Two caps hold the arm of a power clamp on the squared ends of its shaft. Each must clamp without any play, because the arm reverses its load in every cycle.

Take the shaft's axis as datum. The arm's flat face passes through it, and half of the 22 mm square stands out of that face, corner first: 15.6 mm high as a sharp square, though the corner is rounded off to 14.5 mm from the axis. The arm's leg is 12 mm thick along the shaft, and its face reaches 27 mm to either side. It has M8 threads, 14 mm deep, 20.5 mm either side of the axis. The screws are M8 x 30, class 12.9, with 0.8 mm washers, tightened to 41 N m.

Each end of the shaft passes on up to 750 N m. The caps sit in weld spatter and come off whenever the arm is changed. That makes 8,000 caps a year.

If both legs of the cap touched the arm, the screws might tighten on the arm before they gripped the square. So one leg sits flat on the arm and the other keeps a 1 mm gap. The second screw then pulls the V onto the square and takes out the play.

Each screw pulls with about 41 / (0.2 x 0.008) = 25.6 kN. Even if the whole 750 N m went through the pair, 41 mm apart, it would lift one with only 18.3 kN.

The screw seats are 17 mm high, which leaves 12.2 mm of screw in the thread. Over the V that height would leave just 1.4 mm of steel. A hump 24 mm wide brings it to 10.9 mm.

The outline is the same through the full 12 mm, so the cap is milled from C45. It is hardened to 40 HRC, so the V is not dented when the arm is changed, then blackened.

CAD program (CadQuery, mm):

```python
"""Arm cap. One leg is drawn tight on the arm; the other keeps a gap, so that its screw clamps the square."""

import math
import cadquery as cq

ROOT2 = math.sqrt(2)
SQUARE = 22
SHAFT_END = 41
LEG_IN = 29
LEG_OUT = SHAFT_END
CAP_HALF, CAP_SEAT, CAP_HUMP, CAP_GAP, CAP_SCREW, CAP_CLEAR = 26.5, 17, (12, 26.5), 1, 20.5, 8.4


def cap_outline():
    vee, (hump, height) = SQUARE / ROOT2, CAP_HUMP
    return cq.Workplane("XZ").polyline([(-CAP_HALF, 0), (-vee, 0), (0, vee), (vee - CAP_GAP, CAP_GAP), (CAP_HALF, CAP_GAP), (CAP_HALF, CAP_SEAT),
                                        (hump, CAP_SEAT), (hump, height), (-hump, height), (-hump, CAP_SEAT), (-CAP_HALF, CAP_SEAT)]).close()


cap = (
    cap_outline()
    .extrude((LEG_OUT - LEG_IN) / 2, both=True)
    .copyWorkplane(cq.Workplane("XY", origin=(0, 0, CAP_SEAT)))
    .pushPoints([(CAP_SCREW, 0), (-CAP_SCREW, 0)])
    .hole(CAP_CLEAR)
)

result = cap
```
